The clear sheet that keeps hands out of a lifting mast needs holding at its foot. Just below it is a 15 mm steel chassis plate; take that plate's top edge and rear face as datum. The sheet is 4 mm thick, its rear face is in line with the plate's rear face, and its lower edge is 5 mm above the plate. It has a 6.6 mm hole for an M5 screw 25 mm above the datum edge, at 180 mm on each side of the midline. Screws go in from the front. At these holes, mast parts travel past 57 mm behind the datum face; from 200 mm off the midline outward they pass only 10 mm behind it, and on one side, from 276 mm outward, only 4 mm. Allow for a 100 N push on the sheet at each point. Dry, indoors. We fit two per truck and build 300 trucks a year.

Sheet and chassis plate share one rear plane, so a flat strip on the back of the plate also lies flat against the sheet. No bend or packing is needed. The strip is 6 mm S355, laser cut to 30 x 70 with 4 mm corners and welded to the plate.

The screw hole is 10 mm below the upper end. That puts about 35 mm of the strip on the plate, enough for a weld down each side, and about 35 above it.

Six millimetres gives an M5 thread seven turns, so no nut is needed behind, where the mast moves. A push of 100 N acts 25 mm above the plate's edge and bends the strip to about 14 MPa. The strip takes up only 6 of the 57 mm in front of the moving parts. Its outer edge, 195 mm from the midline, ends 5 mm short of the parts that pass closer, and its back is 4 mm in front of those that pass at 10 mm. What passes at 4 mm is 81 mm further out than the strip.

The part in OpenSCAD (millimetres):

```openscad
// Guard tab. The origin is the middle of the screw hole, 25 above the chassis plate's top edge and level with its rear face; Y points up and Z to the rear.

$fn = 96;

GUARD_TAB = [30, 70];
GUARD_TAB_T = 6;
GUARD_TAB_EDGE = 10;
eps = 0.01;

// A rectangle about a point, with round corners.
module pad(size, r = 0, at = [0, 0]) {
    translate(at)
        offset(r = r)
            square([size[0] - 2 * r, size[1] - 2 * r], center = true);
}

module holes(d, points, z1, z0 = 0) {
    for (p = points)
        translate([p[0], p[1], z0 - eps])
            cylinder(d = d, h = z1 - z0 + 2 * eps);
}

MID = [[0, 0]];

module guard_tab() {
    difference() {
        linear_extrude(GUARD_TAB_T)
            pad(GUARD_TAB, 4, [0, GUARD_TAB_EDGE - GUARD_TAB[1] / 2]);
        holes(5, MID, GUARD_TAB_T);
    }
}

guard_tab();
```
